- Holds two code-reading cameras back to back at the centre of a warehouse truck, one looking at the floor and one at the rack above.
- Datum: the top of the base plate, on the truck's vertical centre axis.
- Base plate: 8 mm steel with an 84 mm hole on the axis for the lower camera's view. It can be tapped where needed.
- Cameras: 0.14 kg each, 42 mm square, 48 mm long with the lens. Each has two ears, 3 mm thick, with holes for M3 28 mm to each side of its axis.
- The lower lens must end 50 mm above the base plate.
- A lifting carriage comes down to 165 mm. The upper camera looks through its 140 mm opening, which lies on the axis.
- Cable bundles run lengthwise on both sides, their near edges 42 mm from the axis.
- The truck jolts over floor joints. 200 a year.

The lower lens ends at 50 mm and the camera is 48 mm long, so its seat lies 98 mm above the base. With 3 mm of sheet between, the upper lens ends at 149 mm, 16 mm under the carriage.

A hat of 3 mm S235, laser-cut, bent four times and painted, straddles the view hole. Its legs stand 110 mm apart, outside the 84 mm opening. Standing on both sides, it holds the cameras steadier against jolts than a one-legged arm would. It is 70 mm wide, which keeps it 7 mm from the cables on each side. The feet reach 24 mm beyond the legs, with room for a screw at each corner.

Both cameras share one sheet, so one is turned a quarter turn. Their four M3 holes then fall at different places on a 56 mm circle. They are tapped in the sheet, which saves loose nuts close beside the other camera's body.

CAD program (build123d, mm):

```python
"""Camera bracket. x runs along the truck; z = 0 is the underside of the top sheet, 98 mm above the top of the base plate.
BASE_Z, BASE_TOP and CAMERA_TOP are heights above the floor."""

import math
from build123d import *

CLEAR = {3: 3.4, 4: 4.5, 5: 5.5, 6: 6.6, 8: 9}  # clearance holes, ISO 273
HIGH = (Align.CENTER, Align.CENTER, Align.MAX)
BASE_Z = 22
BASE_T = 8
BASE_TOP = BASE_Z + BASE_T
CAMERA_SPAN, CAMERA_TOP, CAMERA_FOOT, CAMERA_W, CAMERA_T, CAMERA_EARS = 110, 128, 24, 70, 3, 56


def cos(angle):
    return math.cos(math.radians(angle))


def sin(angle):
    return math.sin(math.radians(angle))


def polar(r, angle, centre=(0, 0)):
    return centre[0] + r * cos(angle), centre[1] + r * sin(angle)


def circle(d, count, start=0, centre=(0, 0)):
    """The places on a bolt circle."""
    return [polar(d / 2, start + 360 * k / count, centre) for k in range(count)]


def corners(w, h, centre=(0, 0)):
    return [(centre[0] + i * w / 2, centre[1] + j * h / 2) for i in (-1, 1) for j in (-1, 1)]


def rounded(points):
    """A polygon through (x, y, corner radius), counter-clockwise."""
    with BuildSketch() as sketch:
        Polygon(*[p[:2] for p in points], align=None)
        for x, y, r in points:
            if r:
                fillet(sketch.vertices().sort_by_distance((x, y, 0))[0], r)
    return sketch.sketch


def folded(path, t, r):
    """The section of a strip, t thick, that is bent along this middle line with the inside radius r."""
    ways = [(Vector(b) - Vector(a)).normalized() for a, b in zip(path, path[1:])]
    sides = {-1: [], 1: []}
    for point, a, b in zip(path, ways[:1] + ways, ways + ways[-1:]):
        across, turn = Vector(-(a + b).Y, (a + b).X) / (1 + a.dot(b)), a.cross(b).Z
        for side in sides:
            corner = Vector(point) + across * side * t / 2
            sides[side].append((corner.X, corner.Y, 0 if abs(turn) < 1e-6 else r if turn * side > 0 else r + t))
    return rounded(sides[-1] + sides[1][::-1])


def drill(places, d, depth=None, on=Plane.XY):
    """Holes into the piece under construction: through, or blind from the plane 'on' with a flat bottom."""
    with Locations(*[on * Pos(x, y) for x, y in places]):
        if depth:
            Cylinder(d / 2, depth, align=HIGH, mode=Mode.SUBTRACT)
        else:
            Hole(d / 2)


CAMERA_SCREWS = corners(CAMERA_SPAN + 2 * CAMERA_T + CAMERA_FOOT + 6, CAMERA_W - 20)
CAMERA_LEG, CAMERA_DROP = (CAMERA_SPAN + CAMERA_T) / 2, BASE_TOP - CAMERA_TOP + CAMERA_T / 2
CAMERA_TOE = CAMERA_SPAN / 2 + CAMERA_T + CAMERA_FOOT
CAMERA_PATH = [(-CAMERA_TOE, CAMERA_DROP), (-CAMERA_LEG, CAMERA_DROP), (-CAMERA_LEG, CAMERA_T / 2), (CAMERA_LEG, CAMERA_T / 2), (CAMERA_LEG, CAMERA_DROP), (CAMERA_TOE, CAMERA_DROP)]
CAMERA_TAPS = circle(CAMERA_EARS, 4)

with BuildPart() as part:
    extrude(Plane.XZ * folded(CAMERA_PATH, CAMERA_T, CAMERA_T), CAMERA_W / 2, both=True)
    drill(CAMERA_SCREWS, CLEAR[4])
    drill(CAMERA_TAPS, 3)

result = part.part
```
